Design the intermediate gear between a servo motor's pinion and the centre gear that turns a robot.

Levels are above the deck on which the gear case stands.
- Pinion: module 3, 20 teeth. Centre gear: module 3, 63 teeth. Both have 20° spur teeth between 17 and 47 mm.
- The three axes lie in one line, 162 mm from centre gear to intermediate gear and 97.5 mm on to the pinion.
- Ball bearings 6205 (25 x 52 x 15) hold it, one from -15 to 0 mm and one from 53 to 68 mm.
- The case leaves a radius of 76 mm round the gear and a roof at 53 mm.
- Pinion torque is 48 N m continuous and 119 N m peak, in both directions. The gear turns at up to 880 rpm, in grease.
- We build 60 a year.

With 162 mm to a 63-tooth gear, module 3 leaves exactly 45 teeth, which also suits the 97.5 mm to the pinion. The tip circle is 141 mm, 5.5 mm clear of the case.

At peak, each mesh pushes with 119 / 0.030 = 4 kN. Both forces point the same way because the axes are in line, so the bearings share 8 kN. A tooth bends one way at one mesh and the other way at the next. I therefore choose 16MnCr5, case-hardened: a hard flank over a tough core. The nominal tooth load is only 4,000 / (30 x 3) = 44 MPa before the form factor.

Gear and shaft are one piece, turned and then hobbed. That avoids a key and its fit. The necks are 32 mm across, which gives each inner ring a shoulder without touching the outer one. Bending there stays near 25 MPa. Both journals are ground to 25.012 mm after hardening, so the inner rings sit tight.

The part in CadQuery (millimetres):

```python
"""Idler, about its own axis z. The deck, from which the brief counts its levels, is at z = 345."""

import math
import cadquery as cq

K5 = 0.012  # seats of bearings and gears on their shafts
BACKLASH = 0.15


def polar(r, angle):
    return r * math.cos(math.radians(angle)), r * math.sin(math.radians(angle))


B6205_BORE, B6205_WIDTH = 25, 15
DECK = 345
J1_IDLER = (3, 45)  # module, teeth
J1_TEETH = (362, 392)
J1_ROOF = 398
EDGE = 0.5  # chamfer of the outside corners


def cylinder(d, start, end):
    return cq.Workplane("XY", origin=(0, 0, start)).circle(d / 2).extrude(end - start)


def flank(module, teeth):
    """One flank as (r, half the tooth's angle), from root to tip."""
    pressure = math.radians(20)
    r, involute = module * teeth / 2, lambda a: math.tan(a) - a
    base, root, tip = r * math.cos(pressure), r - 1.25 * module, r + module
    half = lambda at: (math.pi * module - BACKLASH) / 4 / r + involute(pressure) - involute(math.acos(min(base / at, 1)))
    return [(at, math.degrees(half(at))) for at in (root + (tip - root) * k / 5 for k in range(6))]


def tip_d(module, teeth):
    return module * (teeth + 2)


def toothed(module, teeth, start, end):
    """A wheel with involute teeth of 20 degrees; one tooth stands on x."""
    side, step = flank(module, teeth), 360 / teeth
    near, far = [polar(r, a) for r, a in side], [polar(r, step - a) for r, a in side]
    gap = (
        cq.Workplane("XY", origin=(0, 0, start - 1))
        .spline(near)
        .lineTo(*polar(side[-1][0] + module, step / 2))
        .lineTo(*far[-1])
        .spline(far[-2::-1], includeCurrent=True)
        .close()
        .extrude(end - start + 2)
        .val()
    )
    gaps = [gap.moved(cq.Location((0, 0, 0), (0, 0, 1), step * k)) for k in range(teeth)]
    return (
        cylinder(tip_d(module, teeth), start, end)
        .edges("%CIRCLE")
        .chamfer(EDGE)
        .rotate((0, 0, 0), (0, 0, 1), step / 2)  # the seam of the blank lies in a gap
        .cut(cq.Compound.makeCompound(gaps))
    )


IDLER_TOP = J1_ROOF + B6205_WIDTH

result = (
    toothed(*J1_IDLER, *J1_TEETH)
    .union(cylinder(32, DECK, J1_TEETH[0]).edges("<Z").chamfer(EDGE))
    .union(cylinder(B6205_BORE + K5, DECK - B6205_WIDTH, DECK).edges("<Z").chamfer(EDGE))
    .union(cylinder(32, J1_TEETH[1], J1_ROOF).edges(">Z").chamfer(EDGE))
    .union(cylinder(B6205_BORE + K5, J1_ROOF, IDLER_TOP).edges(">Z").chamfer(EDGE))
)
```
